Lower body of a folding toy quadcopter. Datum: floor, midway between the rotors; nose −y, z up, mm.
- Upper shell: seam z 25.7 (head 34.5), 65.2 wide at shoulders, 45.4 at waist, y −65 to 63; its ∅4.2 pins enter the hinges 6.2 deep; lug screws (±25.5,37.9), z 24.4.
- Arms: hinges (±23.9,−33.4), underside z 28, swept 32° forward, folding 111.6° back; (±41.3,47), z 15, swept 30° back, folding 114° forward; beams 11.2×10.6, bores ∅6.9.
- Detent rings: 1.4 thick, tooth 0.5 deep at radius 6.4.
- Battery: 28.8 wide, z 11.75–24.3, lower edges chamfered 2, entering from the tail to y −14; latch below, catching at y 60; plug x 4.4, z 21.1.
- Board screws (±16.5,±17), z 24.6; Wi-Fi screws (±9.5,−35.5), z 29.5.
- Camera drum 16 wide, ∅3 pins at y −59, z 30.3.
- Headlights x ±25.5, z 35.6, 8.2×8.4; upright light board behind them, 58.6×6×0.8, front y −50.35; legs (±24.3,−34.8), their screws (±14.6,−34.8), z 24.5.
- Lift 0.62 N, 88 from the hinge; 100,000 a year; one-pull moulds.

Everything hangs on this piece, so I mould it in ABS with every seat in one tool. The sides are 1.4 mm thick and the belly 1.2 mm. All features draw along z: the parting line steps down at the arms, camera bay and battery mouth, and the camera's saddles are open upward.

The hinge posts are 6.8 mm across and hollow for a screw from below. Full lift puts 0.62 × 88 = 55 N·mm on a post, or 2.0 MPa at its root (28 mm³) if it stood alone, and the upper shell's pin steadies its top. Part of the way round each post runs a groove 0.55 mm deep for the ring's tooth, with a cam 7.5° before each end of travel. The rear lugs' walls stop the rear arms at both ends, with a buttress behind each stop.

The battery bay is 29.2 mm wide, flares at its mouth, and has corner gussets that refuse an inverted pack. A window in the floor takes its latch, and twelve slots bare 4.5 cm² of the pack's underside to the air. The pack covers them all, so they do not vent the bay while it is in.

The model, in CadQuery:

```python
"""Lower shell."""

from math import cos, radians, sin, tan
import cadquery as cq

SIDES = (1, -1)
WALL, THIN, STOUT = 1.2, 1.0, 1.4  # stout: the lower shell's sides, and ribs that bear
DRAFT, RIB_DRAFT = 1.0, 0.6
PLAY = 0.1
SMALL = dict(pilot=1.1, boss=3.1)
LARGE = dict(pilot=1.35, clear=1.9, recess=3.6, boss=3.6)
FRONT_PIVOT = (23.9, -33.4)
FRONT_SWEEP = -32
FRONT_Z = 28
FRONT_FOLD = 111.6
REAR_PIVOT = (41.3, 47)
REAR_SWEEP = 30
REAR_Z = 15
REAR_FOLD = 114
BEAM_W, BEAM_H = 11.2, 10.6
KNUCKLE_D = 14.4
POST_D = 6.8
RING_T = 1.4
BUMP_R = 6.4
GROOVE, FLANK, CAM_ANGLE = 0.55, 60, 7.5  # the detent's track; a cam stands so many degrees before each stop
SEAM = 25.7
NOSE_SEAM = 34.5
BELLY = 10.5
NOSE, TAIL, WAIST, WAIST_FROM = -65, 63, 22.7, -9
HEAD_PLAN = [(17.3, NOSE), (20.8, -58.3), (32, -49.6), (32.6, -12.6), (WAIST - 0.4, WAIST_FROM)]
TUB_PLAN = [(18.4, -33), (WAIST, WAIST_FROM), (WAIST, 57), (17.5, TAIL)]
CHIN = [(NOSE, 29.8), (-42, SEAM - 1.2)]  # y, z of the head's underside
RAMP = [(-29, SEAM - 1.2), (-21, BELLY)]  # down to the battery bay
EAVE = FRONT_Z + BEAM_H + PLAY
LUG_W = 22
LUG_SCREW = 18.2
LUG_BOTTOM = 11.8
LUG_FLOOR, LUG_SEAT = REAR_Z - RING_T, SEAM - 0.3
POST_PIN, POST_GRIP, POST_WEB = 4.2, 6.2, 1.2  # the upper shell's boss that steadies a hinge post, and its depth there
LAMP_X = 25.5
LAMP_Z = 35.6
BEZEL_W = 8.2
BEZEL_H = 8.4
BEZEL_BACK = -50.4
LEG_X, LEG_Y, LEG_W, LEG_L, LEG_TAPER, TENON = 24.3, -34.8, 5.8, 12.4, 1.8, 5
LEG_TOP = SEAM - 1.2
LEG_EAR = 9.7
CAMERA_Y = -59
CAMERA_Z = 30.3
DRUM_W = 16
PIN_D = 3
CAMERA_BAY, CAMERA_BACK = DRUM_W / 2 + 0.2, CAMERA_Y + 6.6
CHEEK = [(11, 25.5), (13.3, 30.5)]  # x, z
BAY = 14.6
BAY_TOP = 24.6
FLOOR = BELLY + WALL
PACK_FRONT = -14
PACK_KEY = 2
MOUTH_LEAD = 0.75
LATCH_Y = 60
LATCH_PLAY = 0.4
PLUG_X = 4.4
PLUG_W = 8.6
PLUG_H = 6.7
PLUG_Z = 21.1
PLUG_SEAT_T = 1.8  # the rib under the plug fills the slots of its pillars
BOARD_SCREWS = [(x, y) for x in (-16.5, 16.5) for y in (-17, 17)]
WIFI_Y = -37.5
WIFI_Z = 29.5
WIFI_SCREW = 9.5
LIGHT_BOARD = (58.6, 6, 0.8)
LIGHT_SLOT_X = 14
LIGHT_Y = BEZEL_BACK + 0.05


def polar(r, angle, about=(0, 0)):
    return about[0] + r * cos(radians(angle)), about[1] + r * sin(radians(angle))


def level(line, at):
    """The height of a straight line, given by two points, at a place along it."""
    (a, u), (b, v) = line
    return u + (v - u) * (at - a) / (b - a)


def lean(high, draft=RIB_DRAFT):
    return high * tan(radians(draft))


def rect(x0, x1, y0, y1):
    return [(x0, y0), (x1, y0), (x1, y1), (x0, y1)]


def around(x, y, wide, long):
    return rect(x - wide / 2, x + wide / 2, y - long / 2, y + long / 2)


def flip(points, side):
    return [(side * x, y) for x, y in points]


def both(half):
    return [*half, *flip(half, -1)[::-1]]


def inset(points, by):
    """The polygon with every edge moved inward."""
    pairs = list(zip(points, points[1:] + points[:1]))
    turn = 1 if sum(a[0] * b[1] - b[0] * a[1] for a, b in pairs) > 0 else -1
    normals = [cq.Vector(a[1] - b[1], b[0] - a[0]).normalized() * turn for a, b in pairs]
    moves = [(m + n) * (by / (1 + m.dot(n))) for m, n in zip(normals[-1:] + normals, normals)]
    return [(x + m.x, y + m.y) for (x, y), m in zip(points, moves)]


def block(points, z0, z1, draft=RIB_DRAFT, at=None):
    """A polygon extruded from z0 to z1 and narrowing that way. It has its true size at z0, or at the height given."""
    slope = tan(radians(draft)) * (1 if z1 > z0 else -1)
    ends = [[(x, y, z) for x, y in inset(points, slope * (z - (z0 if at is None else at)))] for z in (z0, z1)]
    return cq.Workplane(obj=cq.Solid.makeLoft([cq.Wire.makePolygon(end, close=True) for end in ends], True))


def across(profile, half):
    """A side profile (y, z) extruded to both sides."""
    return cq.Workplane("YZ", origin=(-half, 0, 0)).polyline(profile).close().extrude(2 * half)


def along(profile, y0, y1):
    """A cross profile (x, z) extruded lengthwise."""
    return cq.Workplane("XZ", origin=(0, y0, 0)).polyline(profile).close().extrude(y0 - y1)


def turned(profile, at=(0, 0)):
    """A profile (r, z) revolved about an upright axis."""
    return cq.Workplane("XZ", origin=(*at, 0)).polyline(profile).close().revolve(360, (0, 0, 0), (0, 1, 0))


def peg(at, d, z0, z1, draft=RIB_DRAFT):
    """A round boss or core pin from z0 to z1, narrowing that way."""
    return turned([(0, z0), (d / 2, z0), (d / 2 - lean(abs(z1 - z0), draft), z1), (0, z1)], at)


def placed(body, place):
    return cq.Workplane(obj=body.val().moved(place))


def fan(r, first, last, about=(0, 0)):
    """A polygon that covers a sector."""
    return [about, *(polar(r, first + (last - first) * k / 4, about) for k in range(5))]


def pilot(at, screw, z0, z1):
    """The blind hole for a thread-forming screw, with its lead-in."""
    r, way, taper = screw["pilot"] / 2, 1 if z1 > z0 else -1, lean(abs(z1 - z0) / 2)
    return turned([(0, z0), (r + 0.2, z0), (r + taper, z0 + 0.3 * way), (r - taper, z1), (0, z1)], at)


def recess(at, screw, face, seat, through):
    """Room for a screw's head from the face to the seat, and its clearance hole."""
    big, small = screw["recess"] / 2, screw["clear"] / 2
    mouth = big + abs(seat - face) * tan(radians(RIB_DRAFT))
    return turned([(0, face), (mouth, face), (big, seat), (small, seat), (small, through), (0, through)], at)


def tooth(root, tip, wide):
    """The detent's tooth or cam, on the -x side of a hinge."""
    base = 0.2 + abs(tip - root) / tan(radians(FLANK))
    return across([(-base, root), (-0.2, tip), (0.2, tip), (base, root)], wide / 2).translate((-BUMP_R, 0, 0))


def hinge_place(pivot, heading, side):
    """A hinge's frame: x along the open arm."""
    return cq.Location((side * pivot[0], pivot[1], 0), (0, 0, heading if side > 0 else 180 - heading))


def behind_front_arms():
    """The plan of all that lies behind the front faces of the open front arms."""
    start = polar(BEAM_W / 2 + 0.03, FRONT_SWEEP - 90, FRONT_PIVOT)
    end = polar(40, FRONT_SWEEP, start)
    return both([start, end, (end[0], WAIST_FROM + 2)])


def rear_swing(side):
    """The plan of what a rear arm sweeps in its lug; its two edges are the stops."""
    half, folded = BEAM_W / 2 + 0.03, REAR_SWEEP - REAR_FOLD
    a, b = polar(half, REAR_SWEEP + 90, REAR_PIVOT), polar(half, folded - 90, REAR_PIVOT)
    return flip([polar(24, REAR_SWEEP, a), a, b, polar(24, folded, b), polar(36, REAR_SWEEP - REAR_FOLD / 2, REAR_PIVOT)], side)


def lug(side, less, z0, z1, draft=DRAFT):
    """A rear lug's outline, so much smaller, from z0 to z1; it reaches into the body's wall."""
    reach, wide = 36, LUG_W - 2 * less
    slot = cq.Workplane("XY", origin=(-reach / 2, 0, z0)).slot2D(reach + wide, wide).extrude(z1 - z0, taper=draft)
    return placed(slot, hinge_place(REAR_PIVOT, REAR_SWEEP, side)).intersect(block(flip(rect(WAIST - 3, 70, 0, 80), side), 0, 40, 0))


def over_chin(lift):
    return across([(NOSE - 5, level(CHIN, NOSE - 5) + lift), (CHIN[1][0], CHIN[1][1] + lift), (0, CHIN[1][1] + lift), (0, 50), (NOSE - 5, 50)], 70)


def head_tray(less):
    """The head of the lower shell, outside or so much inside."""
    return block(inset(both(HEAD_PLAN), less * STOUT / WALL), NOSE_SEAM, 15, DRAFT).intersect(over_chin(less * 1.2 / WALL))


def tub(less):
    """The battery bay of the lower shell, outside or so much inside."""
    shift, top = 1.2 * less, SEAM + 3
    ramp = [(level([(z, y) for y, z in RAMP], z) + shift, z) for z in (top, BELLY + less)]
    outline = block(inset(both(TUB_PLAN), less * STOUT / WALL), SEAM, 5, DRAFT)
    return outline.intersect(across([*ramp, (70, BELLY + less), (70, top)], 30))


def cheeks(less):
    """The bulge beside the camera, outside or so much inside."""
    (x0, z0), (x1, z1) = CHEEK
    profile = both([(x0 - 0.45 * less, z0 + less), (x1 - 1.1 * less, z1 + 0.5 * less), (x1 - 1.1 * less + 0.1, z1 + 1.5)])
    return along(profile, NOSE - 1, -44).intersect(block(inset(both(HEAD_PLAN), less * STOUT / WALL), NOSE_SEAM, 15, DRAFT))


def bezel_window(side, z0, z1):
    return block(rect(side * LAMP_X - BEZEL_W / 2 - 0.05, side * LAMP_X + BEZEL_W / 2 + 0.05, NOSE, LIGHT_Y + LIGHT_BOARD[2] + 0.1), z0, z1, 0.5, at=z1)


def camera_bay():
    """Open to the front and below; its sill at the back is the camera's upward stop."""
    sill = level(CHIN, CAMERA_BACK) + 1.2
    return [block(rect(-CAMERA_BAY, CAMERA_BAY, NOSE - 2, CAMERA_BACK), SEAM - 2, EAVE, -0.5),
            block(rect(-CAMERA_BAY, CAMERA_BAY, NOSE - 1, CAMERA_BACK + 2), sill, EAVE, -0.5, at=SEAM - 2)]


def battery_mouth():
    """It flares at the sides and below, to lead the pack in."""
    throat, flare = TAIL - MOUTH_LEAD, 2
    sides = block(both([(BAY, TAIL - 4), (BAY, throat), (BAY + flare, throat + flare), (BAY + flare, TAIL + 6)]), SEAM, FLOOR, 0.5, at=FLOOR)
    return [sides, across([(throat, FLOOR), (throat + flare, FLOOR), (throat + flare, FLOOR - flare)], BAY)]


def hinges():
    """Frame, level of the detent's track, and folding angle of each hinge."""
    return ([(hinge_place(FRONT_PIVOT, FRONT_SWEEP, side), FRONT_Z - RING_T, side * FRONT_FOLD) for side in SIDES]
            + [(hinge_place(REAR_PIVOT, REAR_SWEEP, side), LUG_FLOOR, -side * REAR_FOLD) for side in SIDES])


def post_top(track):
    return track + RING_T + BEAM_H + PLAY


def detent_groove(track, fold):
    """Between the cams the tooth runs free in it."""
    first, last = min(fold, 0) + 172, max(fold, 0) + 188
    ring = turned(rect(BUMP_R - 0.9, BUMP_R + 0.9, track - GROOVE, track))
    return ring.intersect(block(fan(12, first, last), track, track - 1, 0))


def post_recess(track):
    """The way of a hinge's screw, up the hollow post."""
    floor = post_top(track) - POST_GRIP
    return recess((0, 0), LARGE, track - 3, floor - POST_WEB, floor)


def lug_screw(side):
    return flip([polar(-LUG_SCREW, REAR_SWEEP, REAR_PIVOT)], side)[0]


def leg_screw(side):
    return side * (LEG_X - LEG_EAR), LEG_Y


def leg_plan(less=0):
    return around(0, 0, LEG_W - 2 * less, LEG_L - 2 * less)


bezel_foot = LAMP_Z - BEZEL_H / 2
board_foot = LAMP_Z - LIGHT_BOARD[1] / 2

body = head_tray(0).union(cheeks(0)).cut(head_tray(WALL)).cut(cheeks(WALL))
body = body.cut(block(behind_front_arms(), EAVE, SEAM - 1, at=FRONT_Z).intersect(over_chin(1.2)))
body = body.union(tub(0))
for side in SIDES:
    body = body.union(lug(side, 0, SEAM, LUG_BOTTOM))
    body = body.cut(lug(side, WALL + 0.2, LUG_BOTTOM, LUG_FLOOR - 1.3).cut(tub(0)))
    body = body.cut(lug(side, WALL + 0.1, SEAM, LUG_FLOOR))
    # a buttress behind each of the arm's two stops
    place = hinge_place(REAR_PIVOT, REAR_SWEEP, side)
    for plan in (rect(3, 11, side * 5, side * 11), rect(-13, -8, side * -7.4, side * -11)):
        body = body.union(placed(block(plan, LUG_FLOOR, SEAM), place).intersect(lug(side, 0.6, SEAM, LUG_FLOOR)))
    body = body.cut(placed(peg((0, 0), KNUCKLE_D + 0.9, SEAM, LUG_FLOOR), place))
    body = body.cut(block(rear_swing(side), SEAM, LUG_FLOOR, at=REAR_Z))
for room in (tub(WALL), *battery_mouth()):
    body = body.cut(room)

for side in SIDES:
    # camera saddle, and the seats of bezel and light board
    saddle = block(flip(rect(CAMERA_BAY - 0.5, CAMERA_BAY + WALL + 0.1, NOSE + 0.6, CAMERA_BACK + WALL), side), SEAM - 1, NOSE_SEAM)
    body = body.union(saddle.intersect(cheeks(0).union(head_tray(0))))
    body = body.cut(bezel_window(side, NOSE_SEAM, bezel_foot))
    ribs = [block(around(side * LAMP_X, BEZEL_BACK - 2.85, WALL, 3.5), SEAM, bezel_foot),
            block(around(side * LAMP_X, LIGHT_Y + 0.6, 4, WALL), SEAM, board_foot, at=board_foot),
            block(around(side * LIGHT_SLOT_X, LIGHT_Y + 0.4, WALL, 3.4), SEAM, NOSE_SEAM, at=NOSE_SEAM)]
    for rib in ribs:
        body = body.union(rib.intersect(head_tray(0.5)))
    body = body.cut(block(around(side * LIGHT_SLOT_X, LIGHT_Y + 0.4, 3, LIGHT_BOARD[2] + 0.1), board_foot, NOSE_SEAM, 0))
    # two tenons for the leg, with the hinge screw's way between them, and the boss for its own screw
    tenons = (block(leg_plan(THIN + PLAY / 2), LEG_TOP, LEG_TOP - TENON, LEG_TAPER)
              .cut(block(around(0, FRONT_PIVOT[1] - LEG_Y, 9, 3.9), LEG_TOP, 0, -RIB_DRAFT)))
    body = body.union(tenons.translate((side * LEG_X, LEG_Y, 0)))
    body = body.union(peg(leg_screw(side), SMALL["boss"] + 0.3, SEAM - 0.2, LEG_TOP + 4.7))
    body = body.cut(pilot(leg_screw(side), SMALL, LEG_TOP, LEG_TOP + 3.4))
    # the battery's rails, board posts, and the ribs that locate the upper shell
    body = body.union(block(flip(rect(BAY, BAY + STOUT, -18, TAIL - 1), side), FLOOR, FLOOR + 2.6))
    body = body.union(block(flip(rect(BAY, BAY + STOUT + 0.2, TAIL - 7, TAIL - 1), side), FLOOR, BAY_TOP, 0.5))
    body = body.union(block(flip(rect(BOARD_SCREWS[-1][0], WAIST - 2.3, -17.8, -16.2), side), FLOOR, BAY_TOP - 2, 0.5))
    for y in (-3, 9):
        body = body.union(block(flip(rect(BAY + 0.1, WAIST - 0.7, y - 0.8, y + 0.8), side), FLOOR, BAY_TOP - 2, 0.5))
        for x, top in ((WAIST - 0.7, SEAM), (WAIST - WALL - 0.25, SEAM + 1.2)):  # one with the wall up to the seam
            body = body.union(block(flip(rect(WAIST - 3.3, x, y - 0.7, y + 0.7), side), BAY_TOP - 2, top, 0.5))
    body = body.union(peg((side * WIFI_SCREW, WIFI_Y + 2), SMALL["boss"], SEAM - 0.2, WIFI_Z))
    body = body.cut(pilot((side * WIFI_SCREW, WIFI_Y + 2), SMALL, WIFI_Z, SEAM))
    body = body.union(peg(lug_screw(side), SMALL["boss"] + 0.3, LUG_FLOOR, LUG_SEAT - THIN))
    body = body.cut(pilot(lug_screw(side), SMALL, LUG_SEAT - THIN, SEAM - 8))
    # a gusset in each lower corner of the mouth refuses a pack that is upside down
    gusset = flip([(BAY - PACK_KEY, FLOOR), (BAY + 0.3, FLOOR), (BAY + 0.3, FLOOR + PACK_KEY + 0.3)], side)
    body = body.union(along(gusset, TAIL - 6.5, TAIL - 1.2))
for at in BOARD_SCREWS:
    body = body.union(peg(at, LARGE["boss"] + 0.2, FLOOR, BAY_TOP))
for at in BOARD_SCREWS:
    body = body.cut(pilot(at, LARGE, BAY_TOP, BAY_TOP - 6))

# camera bay, and the seats of its pins
for room in camera_bay():
    body = body.cut(room)
pin_r, pin_reach = (PIN_D + PLAY) / 2, CAMERA_BAY + WALL + 0.3
body = body.cut(
    cq.Workplane("YZ", origin=(-pin_reach, CAMERA_Y, CAMERA_Z))
    .moveTo(-pin_r, 0)
    .threePointArc((0, -pin_r), (pin_r, 0))
    .lineTo(PIN_D / 2 + 0.2, NOSE_SEAM - CAMERA_Z)
    .lineTo(-PIN_D / 2 - 0.2, NOSE_SEAM - CAMERA_Z)
    .close()
    .extrude(2 * pin_reach)
)

# two slotted pillars take the battery plug's ears, and stop the battery
for side in SIDES:
    x = PLUG_X + side * (PLUG_W / 2 + 0.1)
    body = body.union(block(rect(x + side * 1.4, x + side * 2.8, PACK_FRONT - 4.5, PACK_FRONT - 0.3), BAY_TOP, FLOOR, -0.5))
    for y0, y1 in ((-4.7, -3.3), (-1.55, -0.15)):
        body = body.union(block(rect(x, x + side * 2.8, PACK_FRONT + y0, PACK_FRONT + y1), BAY_TOP, FLOOR, -0.5))
body = body.union(block(around(PLUG_X, PACK_FRONT - 2.4, PLUG_W + 3.4, PLUG_SEAT_T), PLUG_Z - PLUG_H / 2, FLOOR, -0.5))

# hinge posts, with the detent's track and its two cams
for place, track, fold in hinges():
    top, r, socket = post_top(track), POST_D / 2, (POST_PIN + PLAY) / 2
    if track > SEAM:
        base = peg((0, 0), KNUCKLE_D, SEAM, track, 0)
    else:
        base = turned(rect(BUMP_R - 1.4, BUMP_R + 1.4, LUG_BOTTOM, track))
    body = body.union(placed(base, place))
    post = turned([(0, track), (r + 0.3, track), (r, track + 0.3), (r - lean(top - track), top), (0, top)])
    body = body.union(placed(post, place))
    bore = turned([(0, top), (socket + 0.3, top), (socket, top - 0.3), (socket - lean(POST_GRIP), top - POST_GRIP), (0, top - POST_GRIP)])
    for room in (bore, post_recess(track), detent_groove(track, fold)):
        body = body.cut(placed(room, place))
    cam = CAM_ANGLE if fold > 0 else -CAM_ANGLE
    for angle in (cam, fold - cam):
        body = body.union(placed(tooth(track - GROOVE, track, 1.5), place * cq.Location((0, 0, 0), (0, 0, angle))))

# slots that bare the pack's underside, and the window of the battery's latch
body = body.cut(cq.Workplane("XY", origin=(0, 18, BELLY)).rarray(4, 24, 6, 2).slot2D(19, 2, 90).extrude(WALL))
body = body.cut(block(rect(-6.5, 6.5, LATCH_Y - 11, LATCH_Y + LATCH_PLAY), BELLY, FLOOR, 0))

result = body
```
